Job: join a short roller chain to the lower end of a pull rod in a hi-hat stand, 20,000 times a year.

Take the chain's end pin as datum, with the rod going straight up from it. The pin is a 5 mm clevis pin, 22.3 mm between head and clip, lying crosswise. The chain's end link is 13.3 mm wide with ends of 7.4 mm radius. The next joint is 15.9 mm away, and its pin is 19.6 mm long.

The rod is 7 mm, threaded M7, and ends 10.3 mm above the datum. An M7 lock nut, 11 mm across flats and 5.5 mm high, goes on it from below with a socket of about 16 mm outside. A rubber cushion, 23 mm across, sits round the rod on top of your part and is pressed against the frame at rest.

The pull is 300 N. In play the chain leans up to 26 degrees from the rod, at right angles to the pin, which adds 144 N sideways. When the pedal is swung up for carrying, the chain leans about 64 degrees the same way. The foot doesn't pull then, but the stand's return spring does, with up to 127 N along the rod, which adds 260 N sideways. Indoor use, but visible.

A U of 2.5 mm steel DC01, pierced and folded in a progressive die and then chromed, does this in one piece.

The arms stand 17 mm apart, which lets the 16 mm socket in and leaves 1.9 mm either side of the end link. Outside they measure 22 mm, just inside the pin's 22.3 mm grip. The top face lies 19 mm above the pin, so web and lock nut end 11 mm above it and the rod fills the whole nut. The rod's end is 2.9 mm clear of the link.

The web is tapped M7 to set the height. The lock nut sits under it and takes the pull, as 2.5 mm of thread alone is little. Beside the nut the web bends with 150 N × 4.25 mm / 16.7 mm³ = 38 MPa. The side pull also twists it there, with 72 N × 17.75 mm from each arm. Over 0.3 × 16 mm × (2.5 mm)² = 30 mm³ that is 43 MPa of shear. Together they make √(38² + 3 × 43²) = 84 MPa, and DC01 yields at 140 MPa or more. With the pedal swung up, the spring's pull bends the web less, with 64 N × 4.25 mm / 16.7 mm³ = 16 MPa, but twists it more, with 130 N × 17.75 mm / 30 mm³ = 77 MPa. Together that is 134 MPa, close to yield, but only at the web's skin. Before the whole section gives, the twist must reach about 47 mm³ × 81 MPa = 3,800 N·mm, against 2,300 N·mm here.

The arms are 16 mm wide, in the plane of the side pull. Their ends are rounded to 8 mm about the pin, so they stay clear of the next joint's long pin at any lean.

CAD program (FreeCAD, mm):

```python
"""Yoke. The origin is the middle of the top face; the pin lies along x, 19 mm below it."""

import FreeCAD as App
import Part
from FreeCAD import Vector

YOKE_T, YOKE_BEND, YOKE_GAP, YOKE_W, YOKE_DROP = 2.5, 2, 17, 16, 19  # the gap admits an 11 mm socket for the lock nut
RIVET_HOLE = 5.2
ROD_D = 7


def round_top(shape, radius):
    """Fillet the top edges that run along y."""
    top = max(v.Z for v in shape.Vertexes)
    edges = []
    for edge in shape.Edges:
        a, b = edge.Vertexes[0].Point, edge.Vertexes[-1].Point
        if min(a.z, b.z) > top - 1e-6 and abs(a.x - b.x) < 1e-6:
            edges.append(edge)
    return shape.makeFillet(radius, edges)


def yoke_blank():
    width = YOKE_GAP + 2 * YOKE_T
    x, y = -width / 2, YOKE_W / 2
    side = Part.Wire([
        Part.makePolygon([
            Vector(x, -y, -YOKE_DROP),
            Vector(x, -y, 0),
            Vector(x, y, 0),
            Vector(x, y, -YOKE_DROP),
        ]).Edges[i] for i in range(3)
    ] + [
        Part.Arc(
            Vector(x, y, -YOKE_DROP),
            Vector(x, 0, -YOKE_DROP - y),
            Vector(x, -y, -YOKE_DROP),
        ).toShape()
    ])
    outside = round_top(Part.Face(side).extrude(Vector(width, 0, 0)), YOKE_BEND + YOKE_T)
    gap = round_top(
        Part.makeBox(
            YOKE_GAP, 2 * YOKE_W, 2 * YOKE_DROP,
            Vector(-YOKE_GAP / 2, -YOKE_W, -2 * YOKE_DROP - YOKE_T),
        ),
        YOKE_BEND,
    )
    rivet = Part.makeCylinder(
        RIVET_HOLE / 2, 2 * YOKE_GAP, Vector(-YOKE_GAP, 0, -YOKE_DROP), Vector(1, 0, 0)
    )
    return outside.cut(gap).cut(rivet)


blank = yoke_blank()

result = blank.cut(
    Part.makeCylinder(ROD_D / 2, YOKE_T + 2, Vector(0, 0, 0), Vector(0, 0, -1))
)
Part.show(result)
```
